Carry a companion robot's 0.55 kg head on a neck that turns by 40° each way and holds the nodding servo. Datum: where the turning and nodding axes cross; z up, +y to the rear.

- Turning servo's horn: face at z -44, M2 threads at x ±6, 6.4 mm cable bore.
- Bearing: 20 bore, inner ring 23.8 outside, z -37 to -30.
- Fixed housing round the bearing: radius 18.5, top at z -30. Ribs on it: radius 18 to 22, top at z -30, their edges 59° either side of the rear. They should stop the neck just past its range.
- Nodding servo: axis x, horn face x 14, case front x 11, back x -12, 20 wide, tail up to z 24. M2 threads at y ±6.5, z 20.
- Opposite pivot: a 3.2 × 6 × 5 mm bush on x -24.5; a head fork turns round both, by 20° each way from a rest 14° back. Its legs are 14 wide, at x 16.2 to 20.2 and x -29.1 to -26.3.

The torso's opening is a sphere of 33.8 mm radius about the datum. A guest may push the face with 20 N, 80 mm up. Servo stall 1 N m. Visible, indoors, 200 a year.

A bowl that is round about the datum keeps the same gap to the torso as it turns. I make it 33 mm in radius with a 2 mm wall, in printed PA12, smoothed and painted white. The servo cradle inside would be hard to mould in one piece.

A hollow 19.7 mm stem passes through the bearing and screws to the horn through a 2.5 mm floor. Epoxy fills the 0.15 mm gap between it and the inner ring. A 23 mm shoulder rests on the inner ring only. The servo cradle's foot ends at z -28, inside the bowl's floor, which clears the bearing by 1.5 mm. Trimmed only to the bowl's curve, the foot would come through the floor: it would end 0.05 mm below the shoulder, and only 0.4 mm above the fixed outer ring, which begins at 12.2 mm radius. A 20 N push acts about 113 mm above the bearing: 2.3 N m over 372 mm³ gives 6 MPa in the stem.

A lug under the bowl covers 30° at the rear and hangs 4 mm beside the ribs. It meets them after 59 - 15 = 44°, 4° past the range.

Inside, a 2.5 mm plate takes the nodding servo and a post opposite takes the pivot screw. Slots in the bowl's sides let a screwdriver in and clear the fork.

The part in FreeCAD (millimetres):

```python
"""Neck. A bowl about the pitch axis, on a hollow stem that runs in the neck bearing."""

import FreeCAD as App
import Part
from FreeCAD import Vector

X = Vector(1, 0, 0)
Z = Vector(0, 0, 1)
SIDES = (1, -1)  # the robot's left, then its right
ENDS = (-1, 1)  # its front, then its rear


def pair(x, *rest):
    """A place on the left and its mirror image on the right."""
    return [(s * x, *rest) for s in SIDES]


WALL = 2
SPINE_Y = 6
SERVO_HALF = 10
SERVO_TAIL = 24
HORN_T = 3
HORN_R = 6
SERVO_BORE = 6.4
SERVO_HOLES = pair(6.5, -20)
NECK_AT, NECK_R, YAW_HORN_Z, BEARING_Z, NOD_HORN, NOD_BUSH = Vector(0, SPINE_Y, 1208), 33, 1164, 1171, 14, -24.5
YAW_LUG_RS, YAW_LUG_ARC, YAW_LUG_H = (19, 22), 30, 4


def block(xs, ys, zs):
    """A block between two values on each axis."""
    spans = (xs, ys, zs)
    return Part.makeBox(*(abs(b - a) for a, b in spans), Vector(*(min(span) for span in spans)))


def about(size, centre=0):
    return centre - size / 2, centre + size / 2


def peg(d, start, way, length):
    """A round solid from start along way."""
    return Part.makeCylinder(d / 2, length, Vector(*start), way)


def turned(*outline):
    """Revolves an outline of (radius, z) about Z."""
    points = [Vector(r, 0, z) for r, z in outline]
    section = Part.Face(Part.makePolygon(points + points[:1]))
    return section.revolve(Vector(0, 0, 0), Z, 360)


def sector(inner, outer, start, end, bottom, top):
    """Part of a ring between two angles."""
    base, height = Vector(0, 0, bottom), top - bottom
    part = Part.makeCylinder(outer, height, base, Z, end - start)
    part = part.cut(Part.makeCylinder(inner, height, base, Z))
    return part.rotated(Vector(0, 0, 0), Z, start)


def servo_frame(horn, axis, tail):
    """A servo's place: the middle of its horn's face, the way the horn looks, and the way its tail points."""
    across = axis.cross(tail)
    return App.Placement(horn, App.Rotation(across, axis.cross(across), axis, "ZXY"))


NOD_SERVO = servo_frame(X * NOD_HORN, X, Z)


def servo_seat(frame, depth=3):
    """Clears the horn and the two fixing screws in the wall that a servo lies against."""
    pegs = [peg(17, (0, 0, -HORN_T), Z, depth)]
    pegs += [peg(2.3, (x, y, -HORN_T), Z, depth) for x, y in SERVO_HOLES]
    return [p.transformed(frame.toMatrix()) for p in pegs]


def horn_seat(z, depth):
    """Two screw holes and the cable way in what sits on a horn."""
    return [peg(d, (x, 0, z), Z, depth) for d, x in ((2.3, HORN_R), (2.3, -HORN_R), (SERVO_BORE, 0))]


horn, shoulder = YAW_HORN_Z - NECK_AT.z, BEARING_Z + 7 - NECK_AT.z

foot = shoulder + 2  # inside the bowl's floor, clear of the bearing's outer ring
cradle = block((NOD_HORN - HORN_T, NOD_HORN - 0.5), about(25), (foot, SERVO_TAIL))
for e in ENDS:
    cradle = cradle.fuse(block((4, NOD_HORN - HORN_T), (e * (SERVO_HALF + 0.5), e * 12.5), (foot, 6)))
cradle = cradle.fuse(block((NOD_BUSH, NOD_BUSH + 8.5), about(14), (-NECK_R, 6)))
cradle = cradle.common(Part.makeSphere(NECK_R - 1)).removeSplitter()

neck = Part.makeSphere(NECK_R).common(block(about(80), about(80), (shoulder + 1.5, 14)))
neck = neck.fuse(sector(*YAW_LUG_RS, *about(YAW_LUG_ARC, 90), shoulder - YAW_LUG_H, 0))  # stop lug
neck = neck.cut(Part.makeSphere(NECK_R - WALL).common(block(about(80), about(80), (shoulder + 4, 40))))
neck = neck.fuse(
    turned((0, horn), (9.4, horn), (9.85, horn + 0.5), (9.85, shoulder), (11.5, shoulder), (11.5, shoulder + 2), (0, shoulder + 2))
).removeSplitter()
neck = neck.cut(block(about(80), about(20), (-4, 20)))  # for the screwdriver
neck = neck.cut(block((-40, -22), (0, 20), (0, 20)))  # for the yoke's leg
neck = neck.fuse(cradle).removeSplitter()
neck = neck.cut(peg(16.6, (0, 0, horn + 2.5), Z, 20))
for hole in horn_seat(horn, 3) + servo_seat(NOD_SERVO):
    neck = neck.cut(hole)
neck = neck.cut(peg(2.3, X * NOD_BUSH, X, 9))

result = neck.removeSplitter()
Part.show(result)
```
